In a stovetop espresso maker, this piece holds the ground coffee and leads hot water up into it. Depths are below the boiler's rim.

- Hangs in the boiler's 62.8 mm mouth. Round the mouth is a recess 0.4 mm deep and 65.4 mm wide at its floor. A soft seal with a 57 mm bore presses on the rim and on this piece; the two must be level.
- Holds at least 80 ml of grounds above a loose filter disc, 57.8 mm across and 0.5 mm thick. The disc must be fixed for good, without screws.
- Takes a 12 mm suction tube, its top end at 45 mm; the tube is welded on.
- Lifted out by hand and dropped back without aiming.
- Hot coffee, food contact.
- 200,000 a year, made by a press shop.

Sheet of 0.4 mm matches the recess, so the 65 mm flange lies level with the rim and the seal meets both. It is 304, to resist coffee and to stand the deep draw.

The basket is 30.4 mm in radius at the top and 29.2 mm lower down. That taper finds the mouth easily, yet leaves only 0.6 mm all round once it is home. Above the filter it holds about 90 ml.

At 33.5 mm depth the wall turns into a cone, and the filter lies on that corner. The wall is then rolled in round the disc, with a bead standing about 1 mm inward above it, which holds the disc without a weld.

The cone runs down to a nipple 12 mm inside, which grips the tube over about 3.7 mm for welding. Going from basket to nipple takes eight draws with two anneals; the nipple is drawn closed and its end cut off.

The part in OpenSCAD (millimetres):

```openscad
// Funnel. Once the lower filter lies at the top of the cone, the wall is rolled in round it, with a bead above.

$fn = 180;
ARC_STEPS = 8;

TUBE_D = 12;
LOWER_D = 57.8;
FUNNEL_T = 0.4;
FLANGE_R = 32.5;
BASKET_R = 30.4;  // the basket tapers, to find the boiler's mouth
BASKET_H = 33.5;
LEDGE_FILLET = 0.8;
LEDGE_H = 1.1;
BEAD = 1.2;
NIPPLE_Z = -44;
NIPPLE_H = 5;
GRIP_R = LOWER_D / 2 + 0.05;

// Each corner is [radius, height, fillet]; the ends have no fillet.
FUNNEL = [
    [TUBE_D / 2, NIPPLE_Z - NIPPLE_H],
    [TUBE_D / 2, NIPPLE_Z, 2],
    [GRIP_R, -BASKET_H, LEDGE_FILLET],
    [BASKET_R, 0, 1],
    [FLANGE_R, 0]
];
FILTER_BEAD = [
    [GRIP_R, LEDGE_H - BASKET_H, LEDGE_FILLET],
    [GRIP_R - BEAD, 2.3 - BASKET_H, 0.9],
    [GRIP_R + 0.25, 5.5 - BASKET_H, 2]
];

function along(angle) = [cos(angle), sin(angle)];
function left(angle) = [-sin(angle), cos(angle)];

// The points of the filleted path, moved t to its left: an end, an arc for each corner, an end.
function contour(path, t) =
    let (
        last = len(path) - 1,
        points = [for (p = path) [p[0], p[1]]],
        angles = [for (i = [0 : last - 1])
            let (d = points[i + 1] - points[i]) atan2(d[1], d[0])]
    )
    concat(
        [points[0] + left(angles[0]) * t],
        [for (i = [1 : last - 1])
            let (
                r = path[i][2],
                start = angles[i - 1],
                turn = angles[i] - start,
                side = sign(turn) * r,
                trim = r * tan(abs(turn) / 2),
                centre = points[i] - along(start) * trim + left(start) * side
            )
            for (k = [0 : ARC_STEPS])
                centre + left(start + turn * k / ARC_STEPS) * (t - side)],
        [points[last] + left(angles[last - 1]) * t]
    );

// The upright section of a sheet that lies left of the path, or right of it if t is negative.
module wall(path, t) {
    near = contour(path, 0);
    far = contour(path, t);
    polygon(concat(near, [for (i = [len(far) - 1 : -1 : 0]) far[i]]));
}

module funnel() {
    rotate_extrude()
        wall(concat(
            [for (i = [0 : 2]) FUNNEL[i]],
            FILTER_BEAD,
            [for (i = [3 : 4]) FUNNEL[i]]
        ), -FUNNEL_T);
}

funnel();
```
